Four safety scanners of 0.7 kg each ride on a greenhouse vehicle, two standing on a 3 mm steel lid and two hanging, one under the 4 mm steel hood of each of its two roller carriers. Each needs a firm seat on that sheet, which must not be pierced because the spaces behind it have to stay dry. The scanner's body is 80 mm square; its 3 mm ears have 5.5 mm holes 100 mm apart for M5 screws 8 mm long. On the lid the seat's centreline, along the row of screws, runs 35 mm from the sheet's edge; on its other side, abreast of one scanner screw, the 10 mm head of an M6 lid screw has its middle 38 mm from that line. The yearly need is 240.

The scanner's screws need thread, but the sheet behind must stay whole. A separate plate welded onto the sheet gives both.

An M5 x 8 screw leaves 5 mm below the 3 mm ear, one diameter of thread. So the pad is 6 mm thick: the screw stops 1 mm short of the sheet, and the two M5 holes can be tapped right through before welding.

At 140 x 60 mm it reaches 20 mm beyond each screw and leaves 5 mm to the lid's edge for the weld. On the other side only 3 mm remain to the lid screw's head, so the weld is left out there for 20 mm, abreast of that screw. The corners are rounded to 5 mm.

It is laser-cut from S235, which welds to both sheets, and is powder-coated with them. The same pad serves standing and hanging scanners.

The model, in CadQuery:

```python
"""Scanner pad."""

import cadquery as cq

SCANNER_PAD = (140, 60, 6)
SCANNER_SCREWS = 100
SCANNER_TAP = 5


def make_scanner_pad():
    """Under each carrier's hood, and on the lid's far corners"""
    return (
        cq.Workplane("XY")
        .box(*SCANNER_PAD, centered=(True, True, False))
        .edges("|Z")
        .fillet(5)
        .faces(">Z")
        .workplane(origin=(0, 0, SCANNER_PAD[2]))
        .pushPoints([(side * SCANNER_SCREWS / 2, 0) for side in (-1, 1)])
        .hole(SCANNER_TAP)
    )


result = make_scanner_pad()
```
